- Fixed hub on which the upper part of a sprue picker is turned by hand through 90° and then clamped.
- Datum: the top face of the pedestal's flange, 12 mm thick, with a 30 mm centre bore and four M8 threads on a 50 mm circle.
- Around the hub lies a loose clamp ring, bore 80.6 mm. Four screws pull it up with about 40 kN in all; its top face must then bear on the hub 8.5 mm above the datum.
- The turning flange rests on the hub's top, 14.7 mm above the datum, in a 94 mm recess. Nothing but the stop may stand above that top.
- Stop: an 8 mm dowel, 32 mm from the axis and midway between two screws.
- Overturning moment 180 N m; weight carried 23 kg.
- 300 a year.

The ring needs a ledge to pull against, so the hub is a mushroom: an 80 mm stem under a 93.9 mm head. It is turned from a C45 slug, which puts pilot, stem and head on one axis.

The head is 6.2 mm thick. At 40 kN its lip carries about 159 N per mm of stem, 3.6 mm out, which bends it to some 90 MPa, well within C45.

Four counterbores, 14 mm wide and 8.5 mm deep, sink the M8 heads 0.5 mm below the top and leave 6.2 mm under them. Tilting on its edge at 180 N m, the hub pulls its outermost screw with about 1.5 kN, little for an M8.

A 29.95 mm pilot, 4 mm long, centres the hub in the flange. The stop's hole is 7.98 mm, so the dowel is a press fit.

The model, in CadQuery:

```python
"""Swivel hub."""

from math import cos, radians, sin
import cadquery as cq


def polar(radius, angle):
    return radius * cos(radians(angle)), radius * sin(radians(angle))


CLEAR = {3: 3.4, 4: 4.5, 5: 5.5, 6: 6.6, 8: 9, 10: 11}
LEAD = 0.5
PRESS = 0.02
FLANGE_T = 12
LOWER_Z = 98
RING_T = 8
RING_Z = 110.5
HUB_Z = LOWER_Z + FLANGE_T
HUB_H = 14.7
HUB_PILOT = 30
HUB_HEAD = 94
HUB_SINK = 8.5
HUB_SCREWS = [polar(25, a) for a in range(0, 360, 90)]
STOP_R = 32
STOP_ANGLE = 45
STOP_D = 8

head_z = RING_Z + RING_T - HUB_Z

hub = (
    cq.Workplane("XY")
    .circle(80 / 2)
    .extrude(head_z)
    .faces(">Z")
    .workplane()
    .circle((HUB_HEAD - 0.1) / 2)
    .extrude(HUB_H - head_z)
    .faces(">Z")
    .edges()
    .chamfer(LEAD)
    .faces("<Z")
    .workplane()
    .circle((HUB_PILOT - 0.05) / 2)
    .extrude(4)
    .faces("<Z")
    .edges()
    .chamfer(LEAD)
)

hub = (
    hub.faces(">Z")
    .workplane(origin=(0, 0, 0))
    .pushPoints(HUB_SCREWS)
    .cboreHole(CLEAR[8], 14, HUB_SINK)
)

hub = (
    hub.faces(">Z")
    .workplane(origin=(0, 0, 0))
    .pushPoints([polar(STOP_R, STOP_ANGLE)])
    .hole(STOP_D - PRESS)
)

result = hub
```
